Please design the duct round a pool robot's axial pump. It gathers the water above the impeller and sends it up through the deck; some may leave by a rear grille, so that the room fills and drains.

Datum: x from the centre plane, y rearward, z above the floor.
- Impeller: 70 in diameter, axis x 0, y 66, z 159 to 178. Water enters from all sides above the motor cover (z 138).
- Cover posts: x ±52, y 38 and 94, top z 150, for 4.2 screws.
- Deck: underside at z = 243.6 + 0.087y. It rests at z 220 on four points, x ±58, y 66 and 118, held by 4.2 screws. Its rear skirt, at y 134, ends 17.6 below that underside.
- Shell: back wall's inner face from y 167 (z 182) to y 154 (z 237); top flange underside at z = 217 + 0.194y, behind y 134.

A 12 mm test finger must not reach the blades from below. Chlorinated water. 60,000 a year.

An axial pump loses flow over its blade tips, so the throat decides the material: PP-GF30 is stiff, and water does not swell it. It is injection moulded, with the halves meeting in the throat.

The throat leaves 1.1 to 1.3 mm round the impeller and widens at its lower edge to lead the water in. Twenty upright vanes stand round the inlet. The gaps between them narrow inward to under 11 mm, so the test finger is stopped.

Above the throat is an open room 135 mm wide with 2.4 mm walls. A cross wall at y 128.5 turns the water up toward the deck. It has a slot 6 mm wide down to the room's floor, which lets the room fill and drain through the grille. Behind it a chute runs back to the shell's wall, cut low to pass under the deck's skirt and the shell's flange.

Four screw wells reach down to the posts at z 150, and four posts rise to z 220 for the deck.

The part in build123d (millimetres):

```python
"""Cowl."""

import functools
import math
from build123d import *

DRAFT = 0.6  # degrees, on every wall along a pull
LEAN = math.tan(math.radians(DRAFT))
FAR = 400  # beyond the product
BIG_PILOT, BIG_CLEAR, BIG_BOSS, BIG_HEAD = 3.4, 4.6, 9, 9.4
HEM = (78, 0, 190, 182, -200, 193, 74, 62, 27, 7, 18)  # this and the next three: sections of the shell's outside, from its lower edge upward
CREASE = (153, 2, 166, 159, -187, 176, 60, 52, 26, 6, 14)
LEDGE = (158, 2, 165, 158, -186.3, 175, 59, 51, 26, 6, 14)
BAND = (220, 11, 139, 126, -173, 154, 52, 45, 20, 2.5, 10)
SKIN_WALL = 3  # measured level, across the leaning walls
WELL_BACK = 135
PUMP_Y = 66
DECK = (246, 5)  # the deck's top face: its height at y 0, and its tilt in degrees
BLOCK_WALL = 3
BLOCK_SPLIT = 135
BLOCK_TOP = BLOCK_SPLIT + BLOCK_WALL
IMPELLER_DIAMETER = 70
IMPELLER_Z = 159
COWL_X, COWL_FRONT, COWL_Z, COWL_FOOT, COWL_POST_TOP = 70, 19, 182, 150, 220
COWL_BACK, COWL_SLOT = 128.5, 6
COWL_SCREWS = [(x, y) for x in (-52, 52) for y in (38, 94)]
DECK_SCREWS = [(x, y) for x in (-58, 58) for y in (66, 118)]


def outline(*corners):
    """A face through corners (u, v), or (u, v, radius) where the corner is rounded."""
    marks = []
    for before, corner, after in zip(corners[-1:] + corners[:-1], corners, corners[1:] + corners[:1]):
        at = Vector(corner[:2])
        if len(corner) == 2:
            marks.append([at])
            continue
        a, b = (Vector(before[:2]) - at).normalized(), (Vector(after[:2]) - at).normalized()
        half = math.radians(a.get_angle(b)) / 2
        leg, bulge = corner[2] / math.tan(half), corner[2] / math.sin(half) - corner[2]
        marks.append([at + a * leg, at + (a + b).normalized() * bulge, at + b * leg])
    edges = []
    for mark, following in zip(marks, marks[1:] + marks[:1]):
        if len(mark) == 3:
            edges.append(Edge.make_three_point_arc(*mark))
        edges.append(Edge.make_line(mark[-1], following[0]))
    face = Face(Wire(edges))
    return face if face.normal_at().Z > 0 else -face


def mirrored(*corners):
    """The corners of a symmetric outline, from those of its right half."""
    return [*corners, *((-c[0], *c[1:]) for c in reversed(corners))]


def oblong(width, length, radius=0):
    return outline(*((u * width / 2, v * length / 2, radius)[: 3 if radius else 2] for u, v in ((1, -1), (1, 1), (-1, 1), (-1, -1))))


def lofted(*faces, ruled=True):
    return Solid.make_loft([f.outer_wire() for f in faces], ruled)


class Post(BasePartObject):
    """A round boss or hole along z: diameter d at its root, drafted toward its tip."""

    def __init__(self, d, root, tip, draft=DRAFT, mode=Mode.ADD):
        top = d / 2 - abs(tip - root) * math.tan(math.radians(draft))
        section = Plane.XZ * outline((0, root), (d / 2, root), (top, tip), (0, tip))
        super().__init__(Solid.revolve(section, 360, Axis.Z), mode=mode)


class Pilot(BasePartObject):
    """A blind hole along z for a thread-forming screw: a lead-in, so many diameters straight for the thread."""

    def __init__(self, d, mouth, bottom, straight=2.8, mode=Mode.SUBTRACT):
        depth, way = abs(bottom - mouth), math.copysign(1, bottom - mouth)
        wall = [(0, 0), (d / 2 + 0.3, 0), (d / 2, 0.3), (d / 2, min(depth, straight * d))]
        if depth > straight * d:
            wall.append((d / 2 - (depth - straight * d) * 1.1 * LEAN, depth))
        super().__init__(turned(*((r, mouth + way * z) for r, z in [*wall, (0, depth)])), mode=mode)


class Pad(BasePartObject):
    """A block or pocket along z with rounded corners: its size at the root, drafted toward its tip."""

    def __init__(self, width, length, radius, root, tip, draft=DRAFT, mode=Mode.ADD):
        less = abs(tip - root) * math.tan(math.radians(draft))
        top = oblong(width - 2 * less, length - 2 * less, radius and max(radius - less, 0.3))
        super().__init__(lofted(Pos(0, 0, root) * oblong(width, length, radius), Pos(0, 0, tip) * top), mode=mode)


class Rib(BasePartObject):
    """A plate in the xz plane through corners (x, z): thick at the height root, drafted away from it."""

    def __init__(self, corners, thick, root, rotation=(0, 0, 0), mode=Mode.ADD):
        face = Plane.XZ * outline(*corners)
        low, high = face.bounding_box().min.Z - 1, face.bounding_box().max.Z + 1
        heights = [low, root, high] if low + 2 < root < high - 2 else [low, high]
        wedge = Plane.YZ * outline(*mirrored(*((thick / 2 - abs(z - root) * LEAN, z) for z in heights)))
        plate = Solid.extrude(Pos(0, -thick, 0) * face, (0, 2 * thick, 0)) & Solid.extrude(Pos(-FAR, 0, 0) * wedge, (2 * FAR, 0, 0))
        super().__init__(plate, rotation=rotation, mode=mode)


def turned(*corners):
    """A solid of revolution about z through corners (radius, z)."""
    return Solid.revolve(Plane.XZ * outline(*corners), 360, Axis.Z)


def across(corners, x0=-FAR, x1=FAR):
    """A prism along x through corners (y, z)."""
    return Solid.extrude(Plane.YZ.offset(x0) * outline(*corners), (x1 - x0, 0, 0))


def brick(x0, x1, y0, y1, z0, z1):
    return Solid.make_box(x1 - x0, y1 - y0, z1 - z0, Plane((x0, y0, z0)))


def level(row, y):
    """The height of a ring's plane at y."""
    return row[0] + y * math.tan(math.radians(row[1]))


def above(row, lift=0):
    return across([(-FAR, level(row, -FAR) + lift), (FAR, level(row, FAR) + lift), (FAR, FAR), (-FAR, FAR)])


def ring(row, inset=0, drop=0):
    """One section of the skin: four bowed sides with rounded corners, in a tilted plane."""
    z, tilt, front_x, back_x, front, back, front_radius, back_radius, front_bow, side_bow, back_bow = row
    stretch = 1 / math.cos(math.radians(tilt))
    front, back = front * stretch, back * stretch
    corners = [(-front_x, front + front_bow), (front_x, front + front_bow), (back_x, back - back_bow), (-back_x, back - back_bow)]
    waist = ((front_x + back_x) / 2 + side_bow, (front + front_bow + back - back_bow) / 2)
    middles = [(0, front), waist, (0, back), (-waist[0], waist[1])]
    pull = lambda x, y, both: (x - inset * math.copysign(bool(x), x), y - inset * math.copysign(both, y))
    corners, middles = [pull(*c, 1) for c in corners], [pull(*m, not m[0]) for m in middles]
    face = Face(Wire([Edge.make_three_point_arc(corners[k], middles[k], corners[(k + 1) % 4]) for k in range(4)]))
    face = face.fillet_2d(front_radius - inset, [v for v in face.vertices() if v.Y < 0])
    face = face.fillet_2d(back_radius - inset, [v for v in face.vertices() if v.Y > 0])
    return Pos(0, 0, z - drop) * Rot(tilt, 0, 0) * face


@functools.cache
def skin(inset=0):
    """The shell's outside up to its top flange, drawn in by the inset."""
    return lofted(*(ring(row, inset) for row in (HEM, CREASE, LEDGE, BAND)))


def cowl_room(grow=0):
    """The pressure room over the impeller, and the chute behind it that leads to the grille."""
    with BuildPart() as room:
        with Locations((0, COWL_FRONT + 2.4 + 90)):
            Pad(2 * (COWL_X - 2.4 + grow), 180 + 2 * grow, 10 + grow, COWL_Z + 2.5 - grow, 270, -DRAFT)
    return room.part


r, floor = IMPELLER_DIAMETER / 2 + 1, COWL_Z + 2.5
with BuildPart() as cowl:
    add(cowl_room(2.4))
    add(cowl_room(), mode=Mode.SUBTRACT)
    with BuildPart(mode=Mode.PRIVATE) as back:  # sends the jet upward; its slot lets the room drain, and fill
        with Locations((0, COWL_BACK)):
            Rib(mirrored((COWL_X + 5, COWL_Z), (COWL_X + 5, 260)), 3.2, floor)
            Pad(COWL_SLOT, 10, 0, floor, 260, -DRAFT, mode=Mode.SUBTRACT)
        add(cowl_room(1.2), mode=Mode.INTERSECT)
    add(back.part)
    add(above(DECK, -2.5), mode=Mode.SUBTRACT)
    skirt, flange = level(DECK, WELL_BACK - 2) - 20.4, lambda y: (y, level(BAND, y) - SKIN_WALL - 0.3)  # it passes under the deck's and the shell's
    add(across([(WELL_BACK - 4.6, 280), (WELL_BACK - 4.1, skirt), (WELL_BACK - 0.9, skirt), flange(WELL_BACK - 0.8), flange(200), (200, 280)]), mode=Mode.SUBTRACT)
    add(skin(SKIN_WALL + 0.2) + brick(-FAR, FAR, -FAR, WELL_BACK, 0, FAR), mode=Mode.INTERSECT)
    with Locations((0, PUMP_Y)):
        add(turned((0, IMPELLER_Z - 4), (r + 2.6, IMPELLER_Z - 4), (r + 2.9, floor - 1), (r + 2.6, floor + 16), (0, floor + 16)))
        add(turned((0, IMPELLER_Z - 4), (r + 1.4, IMPELLER_Z - 4), (r + 0.3, IMPELLER_Z - 1), (r, floor + 9), (r + 0.2, floor + 16), (0, floor + 16)), mode=Mode.SUBTRACT)
        with PolarLocations(0, 20):  # inlet vanes, which also keep fingers out
            Rib([(r + 2.2, BLOCK_TOP + 1.5), (r + 7, BLOCK_TOP + 1.5), (r + 7.5, COWL_Z + 1), (r + 1.6, COWL_Z + 1)], 2.2, COWL_Z)
    with Locations(*COWL_SCREWS):
        Post(BIG_HEAD + 5.4, floor - 1, COWL_FOOT)
        Post(BIG_HEAD + 0.8, floor, COWL_FOOT + 2.5, mode=Mode.SUBTRACT)
        Post(BIG_CLEAR, COWL_FOOT, COWL_FOOT + 3, 0, mode=Mode.SUBTRACT)
    with Locations(*DECK_SCREWS):
        Post(BIG_BOSS, floor - 1, COWL_POST_TOP)
        Pilot(BIG_PILOT, COWL_POST_TOP, floor)

result = cowl.part
```
